The nut of a trailer jack's lifting screw pushes a telescoping leg down and must not turn, while the leg turns freely under it for steering. The screw is Tr16x3 left-hand, with a plain 5 mm run-out below a collar 22 mm across and 5 mm long. A bearing 26 mm across sits on the collar, and a fixed plate lies 14 mm above the collar's underside. The outer tube's bore is 49 mm, with a round-bottomed keyway of 2.5 mm radius centred 26.5 mm from the axis and flanks at 30 degrees. The leg is a tube of 48 mm outside and 44 mm bore. A bead can be rolled 2 mm into it, 13 mm below its top, so that it hangs from the nut. Load is 4,450 N, with 32 N·m at the end stops. Rain may get in; 60,000 nuts are needed yearly.

Pressing from powder gives the keyed outline free of machining, and sintered steel soaked in oil suits a slow thread. Only the groove and the thread are cut afterwards.

The flange follows the tube's bore and keyway with 0.35 mm of play all round, so its nose takes the torque. It is 7 mm thick and bears on the leg's end: 4,450 N over 279 mm², less the drain slot, is 16 MPa. Below it a 43.3 mm spigot centres the leg. A groove 8 mm wide takes the bead loosely, so the leg can turn but not drop off.

A recess 30 mm across and 13 mm deep lets the nut rise around the collar and bearing, which saves height. Its floor meets the collar as the upper stop, and a 6 mm relief clears the thread's run-out. The thread is 24 mm long, 1.5 diameters, with a pressure of about 8 MPa. A 5 mm slot drains the recess into the leg.

The part in CadQuery (millimetres):

```python
"""Lift nut."""

from math import radians, sin, tan
import cadquery as cq

TUBE_R = 27
TUBE_T = 2.5
BORE_R = TUBE_R - TUBE_T  # sized in the rolls to 0.3 on the diameter, with the seam scarfed
KEY_AT, KEY_FLANK = 26.5, 30  # a keyway rolled into the left wall keeps the nut from turning and drains the head
INNER_D = 48
SCREW_D = 16
RUN_OUT = 5
NUT_L, NUT_R, RECESS_R, RECESS_H, RELIEF_D, RELIEF_L = 30, 13, 15, 13, 17, RUN_OUT + 1
NUT_FLANGE_T, NUT_PLAY, SPIGOT_D, SPIGOT_L, NUT_DRAIN_W, NUT_DRAIN_AT = 7, 0.35, 43.3, 22, 5, 12
BEAD_AT = 13
BEAD_GROOVE_D = 38.6
BEAD_GROOVE_W = 8
NUT_SEAT = RECESS_H - NUT_FLANGE_T


def make_ring(bore, outside, length):
    return cq.Workplane("XY").circle(outside / 2).circle(bore / 2).extrude(length)


def tube_outline(out, length):
    """The outer tube's bore and keyway, grown evenly by out and extruded to length."""
    crest, flank = TUBE_T + out, radians(KEY_FLANK)
    apex, base = KEY_AT + crest / sin(flank), BORE_R / 2
    key = (
        cq.Workplane("XY")
        .polyline([(-apex, 0), *[(-base, side * (apex - base) * tan(flank)) for side in (-1, 1)]])
        .close()
        .extrude(length)
    )
    outline = cq.Workplane("XY").circle(BORE_R + out).extrude(length).union(key)
    outline = outline.edges("|Z").edges(">>X[1]").fillet(2 * TUBE_T - out)
    return outline.edges("|Z").edges("<X").fillet(crest)


def nut_body():
    """The lift nut without its groove and thread. The flange's nose runs in the keyway."""
    flange = tube_outline(-NUT_PLAY, NUT_FLANGE_T).translate((0, 0, NUT_SEAT))
    spigot = cq.Workplane("XY", origin=(0, 0, NUT_SEAT)).circle(SPIGOT_D / 2).extrude(-SPIGOT_L)
    barrel = cq.Workplane("XY").circle(NUT_R).extrude(-NUT_L)
    recess = cq.Workplane("XY").circle(RECESS_R).extrude(RECESS_H)
    relief = cq.Workplane("XY").circle(RELIEF_D / 2).extrude(-RELIEF_L)
    # this slot drains the recess into the leg
    drain = (
        cq.Workplane("XY")
        .center(BORE_R, 0)
        .slot2D(2 * (BORE_R - NUT_DRAIN_AT), NUT_DRAIN_W)
        .extrude(NUT_L, both=True)
    )
    return flange.union(spigot).union(barrel).cut(recess).cut(relief).cut(drain)


screw_hole = cq.Workplane("XY").circle(SCREW_D / 2).extrude(NUT_L, both=True)
bead_groove = make_ring(BEAD_GROOVE_D, INNER_D, BEAD_GROOVE_W).translate(
    (0, 0, NUT_SEAT - BEAD_AT - BEAD_GROOVE_W / 2)
)

result = nut_body().cut(screw_hole).cut(bead_groove)
```
